This shaft carries the rotor of a 1.5 kW, 3,000 rpm frameless motor and links it to a brake and a planetary reducer. All positions count from the motor housing's open face. An encoder ring at 4 to 7.5 mm and a brake disc at 22.2 to 29.8 mm have 12 mm bores with a flat 5 mm from the axis. Two 6003 bearings, 17 mm bore, stand at 34 to 44 and 94 to 104 mm. The rotor, with a bore of 22.05 mm, is glued on at 50 to 86 mm. The reducer's sun gear has a 14 mm bore with a flat 6 mm from the axis, from 146 to 169 mm. The motor peaks at 9.6 N m, and the brake grips with 8 N m. The location is dry and enclosed. Yearly need: 80.

Twist is no problem: 9.6 N m on the 14 mm end is 18 MPa. The brake's flat decides the steel. It bears on half its width, 3.3 mm, over a disc 7.6 mm thick, so 8 N m makes about 150 MPa on average and twice that at the edge. Mild steel would yield there and the disc would work loose. I use 42CrMo4, quenched and tempered.

The diameters step down from the middle, so every part slides on from its own end. The 22 mm body runs from 44 to 94 mm, and its two ends are the bearings' shoulders. The bearing seats are ground to 17.01 mm for a light press. The ends are 11.96 and 13.96 mm, which slip into their bores.

One flat runs from 4 to 32 mm and serves both encoder and brake. The other starts at 144 mm, 2 mm ahead of the sun gear, and the shaft stops at 168 mm, inside the gear's bore.

CAD program (build123d, mm):

```python
"""Motor shaft."""

from math import acos, sin, tan
from build123d import *

K6 = 0.01
MOTOR_BEARINGS = (34, 94)
MOTOR_SHAFT_END = 168
MOTOR_FLATS = ((5, 4, 32), (6, 144, 168))


def corners(points, bevel=False):
    """A closed wire through (x, y) or (x, y, size): the size rounds that corner, or bevels it; a size below 0 always rounds."""
    spots, ends = [Vector(*p[:2]) for p in points], []
    for k, point in enumerate(points):
        here, size = spots[k], point[2] if len(point) > 2 else 0
        back, on = (spots[k - 1] - here).normalized(), (spots[(k + 1) % len(spots)] - here).normalized()
        half = acos(max(-1, min(1, back.dot(on)))) / 2
        rounded, size = size < 0 or size and not bevel, abs(size)
        cut = size / tan(half) if rounded else size
        crown = here + (back + on).normalized() * (size / sin(half) - size) if rounded else None
        ends.append((here + back * cut, crown, here + on * cut))
    edges = []
    for (start, crown, end), following in zip(ends, ends[1:] + ends[:1]):
        if (end - start).length > 1e-6:
            edges.append(Edge.make_line(start, end) if crown is None else Edge.make_three_point_arc(start, crown, end))
        if (following[0] - end).length > 1e-6:
            edges.append(Edge.make_line(end, following[0]))
    return Wire(edges)


def half(points, bevel=True):
    """The half section (r, z) of a round piece; a third number is a chamfer, or below 0 a radius."""
    return Plane.XZ * Face(corners(points, bevel))


def block(x0, x1, y0, y1, z0, z1):
    return Solid.make_box(abs(x1 - x0), abs(y1 - y0), abs(z1 - z0), Plane((min(x0, x1), min(y0, y1), min(z0, z1))))


(inner, outer), seat = MOTOR_BEARINGS, 8.5 + K6 / 2
with BuildPart() as shaft:
    revolve(half([(0, MOTOR_FLATS[0][1]), (5.98, MOTOR_FLATS[0][1], 0.5), (5.98, inner - 1), (seat, inner - 1, 0.5), (seat, inner + 10), (11, inner + 10, 0.5), (11, outer, 0.5), (seat, outer), (seat, outer + 11, 0.5),
                  (6.98, outer + 11), (6.98, MOTOR_SHAFT_END, 0.5), (0, MOTOR_SHAFT_END)]), Axis.Z)
    add([block(x, 10, -10, 10, z0, z1) for x, z0, z1 in MOTOR_FLATS], mode=Mode.SUBTRACT)

result = shaft.part
```
